Four of these hang a 350 g camera gimbal under a drone and keep the rotors' shake, about 80 Hz in hover, out of the picture. The gimbal should bounce at less than 20 Hz on them.

They stand between two plates whose faces are 18 mm apart. Each plate has a 9 mm hole through a 1.5 mm floor, with a pocket about 11.7 mm wide behind it. They must go in by hand, without tools or glue, and hold at 3 g. Two of the four have a safety pin of 3.2 mm down the middle, whose plug, 7.3 mm across and 3.7 mm long, fills the upper end. The pin must not touch the sides further down. Dry use, up to 40 °C. That makes 20,000 a year.

Under 20 Hz with 350 g on four means less than 0.35 x (2π x 20)² / 4 = 1,400 N/m each. A plain rubber tube of this size, with a 0.95 mm wall, would come to about 4.6 N/mm at 50 Shore A, so a straight wall is too stiff. I fold it into a bellows, which bends where the tube would stretch.

It has four folds in 18 mm and is 12.6 mm across, with walls of 0.95 mm at the crests and 1.1 mm between them. I expect about 1 N/mm, hence 17 Hz; a sample has to confirm it. The gimbal's weight stretches each one by about 0.9 mm.

Each end is a button: a 9 mm neck for the plate's hole and an 11 mm head, tapered so that it can be pushed through. The 7.2 mm bore grips the plug and leaves 2 mm round the pin. Natural rubber stretches far enough to be blown off the ribbed core of its mould.

The model, in CadQuery:

```python
"""Damper."""

import cadquery as cq

WALL = 1.5
DAMPER_D = 12.6
DAMPER_RIBS = 4
DAMPER_NECK, DAMPER_HEAD, DAMPER_BORE, DAMPER_WALL = 9, 11, 7.2, 0.95  # hollow bellows of 50 Shore A, 1 N/mm each: the gimbal swings at 17 Hz
PLATE_H = 9
UPPER_PLATE_Z, LOWER_PLATE_Z = 128, 101
SIDE_VIEW = "XZ"
DAMPER_H = UPPER_PLATE_Z - LOWER_PLATE_Z - PLATE_H
DAMPER_END, DAMPER_PITCH = WALL + 2.2, DAMPER_H / DAMPER_RIBS
DAMPER_FOLDS = [(DAMPER_D / 2 - DAMPER_WALL if abs(z) < 1 else DAMPER_BORE / 2, (k + 0.5) * DAMPER_PITCH + z) for k in range(DAMPER_RIBS) for z in (-1.7, -0.5, 0.5, 1.7)]

r, neck, head, bore = DAMPER_D / 2, DAMPER_NECK / 2, DAMPER_HEAD / 2, DAMPER_BORE / 2
end = [(r - 0.8, 0), (neck, 0), (neck, -WALL), (head, -WALL), (head, -WALL - 0.7), (neck, -DAMPER_END), (bore, -DAMPER_END)]
roots = [end[0], *[(r - 1.6, k * DAMPER_PITCH) for k in range(1, DAMPER_RIBS)], (end[0][0], DAMPER_H)]

profile = cq.Workplane(SIDE_VIEW).polyline([*end, *DAMPER_FOLDS, *[(x, DAMPER_H - z) for x, z in end[::-1]]])
for k in reversed(range(DAMPER_RIBS)):
    profile = profile.threePointArc((r, (k + 0.5) * DAMPER_PITCH), roots[k])
damper = profile.close().revolve(360, (0, 0), (0, 1))

result = damper
```
